The brush head of a duct robot hangs on two parallel links a side. This left-hand plate joins the left pair to the round motor holder. Origin at the upper pivot; x forward along the brush axis, y up.
- Lower pivot at x 30, y −35. This spacing matches the arm's base and keeps the brush level.
- Each pivot is a 10 mm pin, 10.04 where it is pressed in from inside and gripped over 6 mm.
- The holder has a flat from x 40 to 90, y −38 to −16, 29 mm from the robot's middle plane, with M4 threads at x 48 and 76, y −20 and −34.
- The flange of the brush's nose bears on the holder's front at x 90 and stands 2 mm out over the flat.
- The links turn from 35.2 mm outwards, on bushes 10 mm long, with ends of radius 11.
- About 100 N on each pivot, in any direction, and vibration at 13 Hz.
- 60 a year.

Between the holder's flat at 29 mm and the links at 35.2 there is room for a 6 mm plate, which is also what the pins grip. I mill it from 6061-T6 and ream both pivot seats in one set-up, since their spacing sets whether the brush stays level. The load's stress is low: the lead-ins leave 5.2 mm of seat, and the links pull 8.2 mm out from its middle, so 100 N presses its edge with 100/(10 × 5.2) + 6 × 100 × 8.2/(10 × 5.2²) = 20 MPa. The press does more: 0.04 mm on 10 squeezes the seat with about 130 MPa, where 6061-T6 just begins to yield at the bore. That is far over the load's 20, so the pins stay tight.

The outline keeps 12 mm round each pivot centre and runs forward to x 89.5, over the holder's flat. A slope joins the upper pivot to the front, and all corners are rounded to 8 mm. The front edge stops 0.5 mm short of the nose's flange: at x 90 it would leave no gap, and a plate slightly too long would not go on.

Four countersunk M4 screws hold it. Their cones also centre the plate on the holder, so it needs no dowels, and their heads stay flush beside the links. The countersinks are on the left face, which makes this the left hand. The pivot seats have a lead-in on both sides, for pressing the pins. The screws want threadlocker against the vibration.

The model, in CadQuery:

```python
"""Head cheek left."""

import cadquery as cq

LEAD = 0.4  # lead-in chamfer of seats and shaft ends
CLEAR = {3: 3.4, 4: 4.5, 5: 5.5, 6: 6.6}  # ISO 273 clearance holes
LOWER = (30, -35)  # from an upper pivot to the lower one
HEAD_CHEEK_T = 6
PIN_D = 10
AXIS_DROP = 27
HOLDER_TO = 90
NOSE_GAP = 0.5  # from the front edge to the flange of the brush's nose
HOLDER_BOLTS = [(y, v) for y in (48, 76) for v in (7, -7)]
HEAD_CHEEK_RIM, HEAD_CHEEK_FILLET = 12, 8  # round its pivots


def seat(body, spots, d):
    """Reamed or bored holes with their lead-in at both ends."""
    return (
        body.faces(">Z").workplane(origin=(0, 0, 0))
        .pushPoints(spots).hole(d)
        .edges("%CIRCLE").edges(cq.selectors.RadiusNthSelector(0)).chamfer(LEAD)
    )


def countersunk(body, spots, m):
    """For an ISO 10642 head."""
    return (
        body.faces(">Z").workplane(origin=(0, 0, 0))
        .pushPoints(spots).cskHole(CLEAR[m], 2 * 1.125 * m, 90)
    )


def make_head_cheek_right():
    """x runs along the brush axis from the upper pivot; z = 0 lies on the holder's flat."""
    rim, low = HEAD_CHEEK_RIM, LOWER[1] - HEAD_CHEEK_RIM
    cheek = (
        cq.Workplane("XY")
        .polyline([(LOWER[0] - rim, low), (HOLDER_TO - NOSE_GAP, low), (HOLDER_TO - NOSE_GAP, -rim), (rim, rim), (-rim, rim), (-rim, -rim)])
        .close()
        .extrude(HEAD_CHEEK_T)
        .edges("|Z").fillet(HEAD_CHEEK_FILLET)
    )
    cheek = seat(cheek, [(0, 0), LOWER], PIN_D)
    return countersunk(cheek, [(y, v - AXIS_DROP) for y, v in HOLDER_BOLTS], 4)


result = make_head_cheek_right().mirror("XY")
```
